Joint between a leg and the cross beam of a row-straddling robot. Datum: the middle of the leg's upper end; x points outward, y up.

- Leg: 80 mm wide, below y = 0
- Two 50 mm square cross tubes lie against the outer face, centred at y = 25 and 163.8, each with M10 bolts at x = -85 and 155
- Strips under the lower tube slope from y = -88 at the leg to -25 at x = -125, and to -12 at x = 245; they are joined for good
- A side beam, 80 x 60 mm, ends on the inner face at y = 80
- A 22 mm roof post stands on the inner face at x = 210 or 250, depending on the row spacing. Two clips hold it at y = 66 and 120, with M4 screws 20 mm to either side, and an M6 bolt at y = 93
- Load: 600 N m from the leg, in the plate's plane
- Outdoors; 40 needed each year

Everything meets this joint in one plane, so a flat plate does it: S235, 4 mm, laser cut, welded to leg, beam and strips, then powder coated.

The four M10 bolts stand 240 x 138.8 mm apart, each 139 mm from their middle. The leg's moment loads each with 600 / (4 × 0.139) = 1,080 N, which is 27 MPa of bearing pressure in 4 mm. The same thickness gives the clips' M4 threads more than five turns, so no nuts are needed behind them.

A notch 80 mm wide and 88 mm deep straddles the leg, which gives weld length down both its sides. From there the lower edges follow the sloping strips.

The plate ends at x = 245 with the outer strip. Only between y = 54 and 132 does an ear run on to 282, to carry the clips of the second post position. The two positions share the middle column of clip holes, so six threads serve both.

The part in OpenSCAD (millimetres):

```openscad
// Head plate. The cross tubes are laid against it from outside; x runs outward from the leg, y up from its top.

$fn = 96;

LEG_X = 750;
TUBE_W = 80;
BEAM_BOTTOM = 1000;
BEAM_TOP = 1190;
SHEET = 1.2;
CROSS = 50;
CROSS_Z = [BEAM_BOTTOM + CROSS / 2, BEAM_TOP - SHEET - CROSS / 2];
HOLE_STEP = 40;
TRACK_HOLES = [for (k = [0:13]) 425 + HOLE_STEP * k];
SETTINGS = [0, HOLE_STEP];
HEAD_BOLTS = [TRACK_HOLES[6], TRACK_HOLES[12]];
HEAD_T = 4;
HEAD_IN = 125;
HEAD_OUT = 245;
HEAD_TOP = 188;
HEAD_EAR = 282;  // carries the roof post at the narrow setting
HEAD_EAR_Z = [54, 132];
GUSSET_DROP = 88;
GUSSET_IN_DROP = 25;
GUSSET_OUT_DROP = 12;
ROOF_POST_X = 960;
SADDLE_Z = [1066, 1120];
SADDLE_HOLES = [-HOLE_STEP / 2, HOLE_STEP / 2];
POST_BOLT_Z = (SADDLE_Z[0] + SADDLE_Z[1]) / 2;  // a bolt through each post carries the roof, and holds it down in wind
CLEAR_6 = 6.6;
CLEAR_10 = 11;
SADDLE_D = 4;

half = TUBE_W / 2;
low = HEAD_EAR_Z[0];
high = HEAD_EAR_Z[1];
posts = [for (inward = SETTINGS) ROOF_POST_X - LEG_X + inward];

module holes(d, points) {
    for (p = points) translate(p) circle(d = d);
}

module outline() {
    polygon([
        [-HEAD_IN, HEAD_TOP], [-HEAD_IN, -GUSSET_IN_DROP],
        [-half, -GUSSET_DROP], [-half, 0], [half, 0], [half, -GUSSET_DROP],
        [HEAD_OUT, -GUSSET_OUT_DROP], [HEAD_OUT, low],
        [HEAD_EAR, low], [HEAD_EAR, high],
        [HEAD_OUT, high], [HEAD_OUT, HEAD_TOP]
    ]);
}

linear_extrude(height = HEAD_T, center = true)
    difference() {
        outline();
        holes(CLEAR_10, [for (x = HEAD_BOLTS, z = CROSS_Z) [x - LEG_X, z - BEAM_BOTTOM]]);
        holes(SADDLE_D, [for (post = posts, dx = SADDLE_HOLES, z = SADDLE_Z) [post + dx, z - BEAM_BOTTOM]]);
        holes(CLEAR_6, [for (x = posts) [x, POST_BOLT_Z - BEAM_BOTTOM]]);
    }
```
